This is the housing of a small two-finger air gripper; 600 are needed a year. Heights count from its top face, which meets the bracket.

- Bracket: M10 x 1 stem through plates of 5 to 10 mm, or two M4 screws 16 mm apart.
- Air: 8 bar at most, M5 ports on stem and front. The front plug's head is 8 x 1.5 mm and must sit flush.
- Two opposed pistons, 8 mm long with 12 mm lip seals, move outward 4.5 mm. Vented, their outer faces stand 10 mm from centre.
- Two fingers, 7.85 mm wide, turn on 3 m6 x 15 dowels 20 mm apart and 16.5 mm below the piston axis. Each dowel carries up to 230 N.
- Finger heels need a stop 5 mm above the pivots. Below the bore, the tails stay 4.2 mm outward of them.
- Fingertips hang 50 mm below the pivots, and may reach 95 mm.
- A 4 mm round switch lies across the back, near the pistons.
- Light: under 50 g.

The stem and round sides share one axis, so the blank is turned from 6061-T6 bar, and flats are milled 15 mm apart. That leaves 1.5 mm beside the 12 mm bore, where 8 bar gives 0.8 × 6 / 1.5 = 3.2 MPa.

The switch groove has no room beside the bore. It runs above it, 11.5 mm down, with the bore at 19.5 and the pivots at 36 mm. Fingertips then reach 86 mm.

A 4 mm web in the bore stops both pistons 2 mm from centre. Its 9 mm hole joins the chambers, fed by a 2.5 mm drilling from the stem that also meets the front port. A 30° lead-in at each bore mouth lets the lip seals in unhurt.

The 8 mm finger slot leaves 3.5 mm cheeks, reamed 2.98 mm to grip the dowels. Its roof, 5 mm above the pivots, is the heels' stop. The stem thread is cut 0.1 mm under size to leave room for anodising.

CAD program (CadQuery, mm):

```python
"""Body."""

import math
import cadquery as cq

EDGE = 0.3  # edge break
BODY_D = 30
BODY_T = 15
BODY_H = 47
BODY_END_R = 7.5
STEM_D = 10
STEM_L = 17
STEM_CHAMFER = 0.7
RELIEF_D, RELIEF_L = 8.5, 2
MOUNT_D, MOUNT_PITCH, MOUNT_DEPTH = 4.3, 16, 4  # for two M4 screws
PORT_D = 5
PORT_CORE = 4.2
STEM_TAP_L = 7
STEM_CORE_L = 19
PLUG_DEPTH = 5.5
PLUG_SEAT_D, PLUG_SEAT_L = 8.5, 1.5  # takes the plug's head or the fitting's foot
PLUG_TAP_L, PLUG_CORE_L = 6.3, 7.8
AIR_D = 2.5
DRILL_POINT = 140
BORE_D = 12  # H8, Ra 0.4
BORE_DEPTH = 19.5
MOUTH_D = 12.6  # clears the seal as it passes the slot's edges
LEAD_ANGLE = 30  # lead-in for the seal
WEB_T, WEB_HOLE_D = 4, 9  # pierced web that stops both pistons
SLOT_W = 8
SLOT_FLOOR_Y = 13.3
SLOT_ROOF = 5  # above the pivots
PIVOT_Y, PIVOT_DEPTH = 10, 36
PIN_SEAT_D = 2.98  # press fit
GROOVE_D, GROOVE_MOUTH = 4.2, 2.5  # C-groove for a 4 mm round magnetic switch
GROOVE_X, GROOVE_DEPTH = 5, 11.5
LEAD_L = (MOUTH_D - BORE_D) / 2 / math.tan(math.radians(LEAD_ANGLE))


def point_length(d):
    return d / 2 / math.tan(math.radians(DRILL_POINT / 2))


r, rs = BODY_D / 2, STEM_D / 2

# turned blank with its stem
body = (
    cq.Workplane("XZ")
    .moveTo(0, -BODY_H)
    .lineTo(r - BODY_END_R, -BODY_H)
    .radiusArc((r, BODY_END_R - BODY_H), -BODY_END_R)
    .lineTo(r, 0)
    .lineTo(RELIEF_D / 2, 0)
    .lineTo(RELIEF_D / 2, RELIEF_L)
    .lineTo(rs, RELIEF_L + rs - RELIEF_D / 2)
    .lineTo(rs, STEM_L - STEM_CHAMFER)
    .lineTo(rs - STEM_CHAMFER, STEM_L)
    .lineTo(0, STEM_L)
    .close()
    .revolve(360, (0, 0), (0, 1))
)

# flats
body = body.intersect(cq.Workplane("XY").box(BODY_T, 2 * BODY_D, 4 * BODY_H))
body = (
    body.faces(cq.selectors.NearestToPointSelector((0, 0, 0)))
    .edges()
    .filter(lambda e: e.geomType() == "LINE" or e.radius() > rs)
    .chamfer(EDGE)
)

# stem port and the air drilling down to the web
core_end = STEM_L - STEM_CORE_L
stem_port = (
    cq.Workplane("XZ")
    .polyline([
        (0, STEM_L),
        (0, -BORE_DEPTH),
        (AIR_D / 2, -BORE_DEPTH),
        (AIR_D / 2, core_end - point_length(PORT_CORE - AIR_D)),
        (PORT_CORE / 2, core_end),
        (PORT_CORE / 2, STEM_L - STEM_TAP_L),
        (PORT_D / 2, STEM_L - STEM_TAP_L),
        (PORT_D / 2, STEM_L),
    ])
    .close()
    .revolve(360, (0, 0), (0, 1))
)
body = body.cut(stem_port)

# face port with the plug's seat
face, seat = -BODY_T / 2, PLUG_SEAT_L - BODY_T / 2
face_port = (
    cq.Workplane("XY", origin=(0, 0, -PLUG_DEPTH))
    .polyline([
        (face, 0),
        (seat + PLUG_CORE_L + point_length(PORT_CORE), 0),
        (seat + PLUG_CORE_L, PORT_CORE / 2),
        (seat + PLUG_TAP_L, PORT_CORE / 2),
        (seat + PLUG_TAP_L, PORT_D / 2),
        (seat, PORT_D / 2),
        (seat, PLUG_SEAT_D / 2),
        (face, PLUG_SEAT_D / 2),
    ])
    .close()
    .revolve(360, (0, 0), (1, 0))
)
body = body.cut(face_port)

# cross bore: a cylinder at each end with its lead-in, the pierced web between them
bore = (
    cq.Workplane("XY", origin=(0, 0, -BORE_DEPTH))
    .polyline([
        (0, 0),
        (WEB_HOLE_D / 2, 0),
        (WEB_HOLE_D / 2, WEB_T / 2),
        (BORE_D / 2, WEB_T / 2),
        (BORE_D / 2, SLOT_FLOOR_Y - LEAD_L),
        (MOUTH_D / 2, SLOT_FLOOR_Y),
        (MOUTH_D / 2, r + 1),
        (0, r + 1),
    ])
    .close()
    .revolve(360, (0, 0), (0, 1))
    .mirror("XZ", union=True)
)
body = body.cut(bore)

# finger slot through the lower end, and a channel up each side for the tails
roof = SLOT_ROOF - PIVOT_DEPTH
slot = (
    cq.Workplane("YZ")
    .polyline([
        (0, -BODY_H),
        (r + 1, -BODY_H),
        (r + 1, -BORE_DEPTH),
        (SLOT_FLOOR_Y, -BORE_DEPTH),
        (SLOT_FLOOR_Y, roof),
        (0, roof),
    ])
    .close()
    .extrude(SLOT_W / 2, both=True)
    .mirror("XZ", union=True)
)
body = body.cut(slot)

# switch groove across the back
groove = (
    cq.Workplane("XZ", origin=(GROOVE_X, 0, -GROOVE_DEPTH))
    .circle(GROOVE_D / 2)
    .extrude(r, both=True)
    .moveTo(GROOVE_D / 2, 0)
    .rect(GROOVE_D, GROOVE_MOUTH)
    .extrude(r, both=True)
)
body = body.cut(groove)

# mounting holes and pin seats, chamfered at both faces
for side in (-1, 1):
    flat = cq.Plane(origin=(side * BODY_T / 2, 0, 0), xDir=(0, side, 0), normal=(side, 0, 0))
    body = (
        body.copyWorkplane(cq.Workplane(flat))
        .pushPoints([(-MOUNT_PITCH / 2, -MOUNT_DEPTH), (MOUNT_PITCH / 2, -MOUNT_DEPTH)])
        .cskHole(MOUNT_D, MOUNT_D + 2 * EDGE, 90, depth=BODY_T / 2)
        .pushPoints([(-PIVOT_Y, -PIVOT_DEPTH), (PIVOT_Y, -PIVOT_DEPTH)])
        .cskHole(PIN_SEAT_D, PIN_SEAT_D + 2 * EDGE, 90, depth=BODY_T / 2)
    )

result = body
```
